A toothed belt in a robot's wrist runs in a pocket that is open on one side. Design its lid, which also has to support the two shafts.

Measure from the upper shaft; the lower one is 107 mm below. The pocket's flat rim runs outside from a radius of 66 round the upper shaft to 46 round the lower, and inside from 52 to 28. Both shafts are 15 mm thick and stand 9 mm out of the rim, each with a ball bearing, 15 × 32 × 9, on its end. The belt pulls 13 mm below the rim with up to 700 N, and each shaft's other bearing is 50 mm below it. The belt must stay free of grit. 300 a year.

Without support in the lid, each shaft would carry its belt pull 37 mm beyond its only bearing. With it, the pull lies between two bearings, and the one in the lid takes 37 / 54.5 of it, about 475 N.

So the lid is a bearing plate first. I mill it from 14 mm 6061 plate, with both bearing seats and the dowel holes cut in one clamping, which fixes their distance of 107 mm. The seats are 9 mm deep, with 1 mm of relief so that the inner rings turn free. That leaves a closed floor of 4 mm, and no seals are needed.

Two 6 mm dowels place the lid on the rim, since screws in clearance holes would let the seats drift from the shafts. Six M5 screws hold it down. Their counterbores, 5.5 mm deep, sink the heads 0.5 mm below the flat face, but toward the rounded edge the heads still stand out by up to 1.5 mm. To hide them all round, the counterbores must be 7.5 mm deep, which leaves 6.5 mm under the heads.

The outline follows the rim. The outer edge is rounded by 8 mm.

CAD program (FreeCAD, mm):

```python
"""Belt cover. The origin is on the upper shaft's axis, in the lid's outer face; z runs inward, and the face on the rim is at z = 14."""

import math
import FreeCAD as App
import Part
from FreeCAD import Vector

CLEARANCE = {3: 3.4, 4: 4.5, 5: 5.5, 6: 6.6, 8: 9, 10: 11, 12: 13.5, 16: 17.5, 20: 22, 24: 26}
COUNTERBORE = {5: 10, 6: 11, 8: 15, 10: 18, 12: 20, 16: 26, 24: 48}
LEAD_IN = 0.6
SMALL_PIN_D = 6
SWING_BELT_SPAN = 107
SWING_CHEEK_R = 66
SWING_TAIL_R = 46
SWING_COVER_SCREWS = [(0, 59), (-58, 8), (58, 8), (-39, -110), (39, -110), (0, -146)]
SWING_COVER_T, SWING_COVER_SINK, SWING_COVER_EDGE, SWING_COVER_PINS = 14, 5.5, 8, [(-50, -52), (50, -52)]
COVER_BEARING_OD, COVER_BEARING_WIDTH = 32, 9  # 6002


def seat(d, depth, x, y, z, lead=LEAD_IN):
    """A bore down from the point, with a lead-in."""
    bore = Part.makeCylinder(d / 2, depth, Vector(x, y, z - depth))
    return [bore, Part.makeCone(d / 2, d / 2 + lead, lead, Vector(x, y, z - lead))]


def sunk(d, depth, places, z):
    """Flat-bottomed holes, counterbores and spot faces."""
    return [Part.makeCylinder(d / 2, depth, Vector(x, y, z - depth)) for x, y in places]


def counterbored(m, sink, depth, places):
    """Screw holes up from z = 0, with the heads sunk in the outer face."""
    return sunk(COUNTERBORE[m], sink, places, sink) + sunk(CLEARANCE[m], depth, places, depth)


def swing_cheek_outline():
    """The outline of a band round the two shafts' circles."""
    tilt = math.asin((SWING_CHEEK_R - SWING_TAIL_R) / SWING_BELT_SPAN)
    across, down = math.cos(tilt), math.sin(tilt)
    cheek_right = Vector(SWING_CHEEK_R * across, -SWING_CHEEK_R * down, 0)
    cheek_left = Vector(-SWING_CHEEK_R * across, -SWING_CHEEK_R * down, 0)
    tail_right = Vector(SWING_TAIL_R * across, -SWING_BELT_SPAN - SWING_TAIL_R * down, 0)
    tail_left = Vector(-SWING_TAIL_R * across, -SWING_BELT_SPAN - SWING_TAIL_R * down, 0)
    return Part.Wire([
        Part.Arc(cheek_right, Vector(0, SWING_CHEEK_R, 0), cheek_left).toShape(),
        Part.LineSegment(cheek_left, tail_left).toShape(),
        Part.Arc(tail_left, Vector(0, -SWING_BELT_SPAN - SWING_TAIL_R, 0), tail_right).toShape(),
        Part.LineSegment(tail_right, cheek_right).toShape(),
    ])


COVER_BEARING_SPOTS = [(0, 0), (0, -SWING_BELT_SPAN)]

cover = Part.Face(swing_cheek_outline()).extrude(Vector(0, 0, SWING_COVER_T))
cover = cover.makeFillet(SWING_COVER_EDGE, [e for e in cover.Edges if e.CenterOfMass.z < 0.01])

tools = []
for u, v in COVER_BEARING_SPOTS:
    tools += seat(COVER_BEARING_OD, COVER_BEARING_WIDTH, u, v, SWING_COVER_T)
tools += sunk(COVER_BEARING_OD - 4, COVER_BEARING_WIDTH + 1, COVER_BEARING_SPOTS, SWING_COVER_T)
tools += counterbored(5, SWING_COVER_SINK, SWING_COVER_T, SWING_COVER_SCREWS)
tools += sunk(SMALL_PIN_D, SWING_COVER_T, SWING_COVER_PINS, SWING_COVER_T)
for tool in tools:
    cover = cover.cut(tool)

result = cover.removeSplitter()
Part.show(result)
```
